Lets a light barrier count a rover wheel's turning. Heights are from the gearbox boss round the shaft.

Needs:
- Ten pulses a turn.
- Pushes by hand onto a 3 mm hexagon shaft, stays put, and comes off again.
- Barrier slot from 3.5 to 7.5 mm high, open towards the shaft. Its beam is 7.8 mm from the axis, and the slot's floor 10.8 mm.
- The wheel's hub starts at 8.65 mm.
- The encoder board below reaches to 4.2 mm from the axis, up to 1.5 mm high.
- The builder has no gauge to set its height.
- No load but its own grip; 60 rpm, indoors.
- 4,000 a year.

Setting the height without a gauge is the main problem, so the hub does it. It is 4.8 mm long, and the builder pushes it down until it meets the boss. The 1.6 mm disc then runs from 4.8 to 6.4 mm, with about 1 mm free on both sides of the slot.

The disc is 20 mm across, 0.8 mm clear of the slot's floor. Ten spokes 1.4 mm wide cross the beam; at 7.8 mm radius the gaps between them are 3.5 mm, so light and dark are both distinct. A 1.3 mm rim outside the beam ties the spokes together.

For the grip, the hexagon bore slides with 0.06 mm of play except over its last 2.5 mm, which is 0.09 mm tight. Three 1 mm slits at every other corner make that end three springy fingers. Acetal suits such springs and is moulded with the slits in place. The hub is 6 mm across and clears the board by 1.2 mm.

CAD program (CadQuery, mm):

```python
"""Encoder disc. Its hub points down, to the gearbox, and is slit at every other corner of the hexagon.

z = 0 is the disc's underside, 4.8 above the boss when pushed home. DISC_Z and BOSS_OUT are measured from the rover's middle,
with the shaft drawn SHAFT_FLOAT short of its inner stop.
"""

import math

import cadquery as cq

SHAFT_AF = 3
SHAFT_FLOAT = 0.2
DRAFT = 0.75
BOSS_OUT = 24
DISC_D, DISC_T, DISC_Z, DISC_RIM, DISC_SPOKES, DISC_SPOKE_W = 20, 1.6, 29, 1.3, 10, 1.4
DISC_HUB_D, DISC_HUB_L = 6, DISC_Z - BOSS_OUT - SHAFT_FLOAT  # pushed home to the case's boss, the disc runs clear in the fork
DISC_PLAY, DISC_GRIP, DISC_GRIP_L, DISC_FINGERS, DISC_SLIT = 0.06, 0.09, 2.5, 3, 1  # only the tips of the slit hub grip: it slides on with about 15 N


def hexagon(across_flats):
    """A flat faces +x."""
    return cq.Sketch().regularPolygon(across_flats / math.sqrt(3), 6)


def disc_slide_bore():
    """From the disc's outer face down to the gripping tips."""
    return (
        cq.Workplane("XY", origin=(0, 0, DISC_T))
        .placeSketch(hexagon(SHAFT_AF + DISC_PLAY))
        .extrude(-(DISC_T + DISC_HUB_L - DISC_GRIP_L))
    )


section = (
    cq.Sketch()
    .circle(DISC_D / 2)
    .circle(DISC_D / 2 - DISC_RIM, mode="s")
    .circle(DISC_HUB_D / 2 + DISC_RIM / 2)
    .parray(DISC_D / 4, 0, 360, DISC_SPOKES)
    .rect(DISC_D / 2 - DISC_RIM, DISC_SPOKE_W)
    .reset()
    .clean()
)
hub = cq.Solid.makeCone(DISC_HUB_D / 2 - 0.1, DISC_HUB_D / 2, DISC_HUB_L, pnt=cq.Vector(0, 0, -DISC_HUB_L))
grip_bore = cq.Workplane("XY").placeSketch(hexagon(SHAFT_AF - DISC_GRIP)).extrude(DISC_HUB_L, both=True)

disc = (
    cq.Workplane("XY")
    .placeSketch(section)
    .extrude(DISC_T)
    .union(cq.Workplane(obj=hub))
    .cut(grip_bore)
    .cut(disc_slide_bore())
)

# the slits widen towards the hub's tip
slit_tip = DISC_SLIT / 2 + DISC_HUB_L * math.tan(math.radians(DRAFT))
slit = (
    cq.Workplane("YZ")
    .polyline([(-DISC_SLIT / 2, 0), (-slit_tip, -DISC_HUB_L), (slit_tip, -DISC_HUB_L), (DISC_SLIT / 2, 0)])
    .close()
    .extrude(DISC_HUB_D)
)
for i in range(DISC_FINGERS):
    disc = disc.cut(slit.rotate((0, 0, 0), (0, 0, 1), 30 + i * 360 / DISC_FINGERS))

result = disc
```
